- Covers a hand opening in a vehicle's flat steel deck; also carries a warning sounder. One each, 150 a year.
- Datum: centre of the cover; x across, y back.
- Opening: x = ±55, y = −46 to 28.
- M4 threads in the deck: (±68, −37) and (±45, 39).
- The deck also has a 9 mm hole at (0, 39), which the cover leaves open.
- Sounder: standard 22 mm barrel at (0, −26), with a 28 mm nut below.
- Lifting post: M6 stud at (0, 4), with a 30 mm washer plate below.
- Other deck openings start at x = ±87 and at y = 67; the deck bends down at y = −77.
- Somebody will step on it. Indoors, and it is seen.

A flat plate lying on the deck needs no hinge, frame or fold. At 164 × 112 mm it overlaps the opening by 27 mm at the sides, 28 mm behind and 10 mm in front, so a foot's weight goes into the deck all round. It still stays 5 mm clear of the openings beside it.

DC01 sheet of 1.9 mm, laser cut and powder coated, weighs under 0.3 kg and lifts easily by the post. Four 4.5 mm holes take the screws, and the corners are rounded to 4 mm so that they don't catch.

The sounder has the standard 22.3 mm hole. The post's 6.6 mm hole lies 30 mm behind it, which just leaves 1 mm between the sounder's nut and the post's washer plate underneath. Three further holes of 9 mm go through the plate.

The part in build123d (millimetres):

```python
"""Hatch. y counts from the vehicle's nose, 234 in front of the cover's centre; the underside lies on z = 0."""

from build123d import *

SKIN = 1.9
CLEAR = {3: 3.4, 4: 4.5, 5: 5.5, 6: 6.6, 8: 9, 10: 11}  # ISO 273 clearance holes
HATCH_W, HATCH_L, HATCH_Y = 164, 112, 234
HATCH_SCREWS = [(-68, 197), (68, 197), (-45, 273), (45, 273)]
HATCH_HOLES, HATCH_HOLE = [(-44, 197), (44, 197), (0, 273)], 9
SOUNDER_Y, GRIP_Y = 208, 238
BUTTON_HOLE = 22.3  # IEC 60947-5-1
CUT = Mode.SUBTRACT

with BuildPart() as hatch:
    with BuildSketch():
        with Locations((0, HATCH_Y)):
            RectangleRounded(HATCH_W, HATCH_L, 4)
        with Locations(*HATCH_SCREWS):
            Circle(CLEAR[4] / 2, mode=CUT)
        with Locations(*HATCH_HOLES):
            Circle(HATCH_HOLE / 2, mode=CUT)
        with Locations((0, SOUNDER_Y)):
            Circle(BUTTON_HOLE / 2, mode=CUT)
        with Locations((0, GRIP_Y)):
            Circle(CLEAR[6] / 2, mode=CUT)
    extrude(amount=SKIN)

result = hatch.part
```
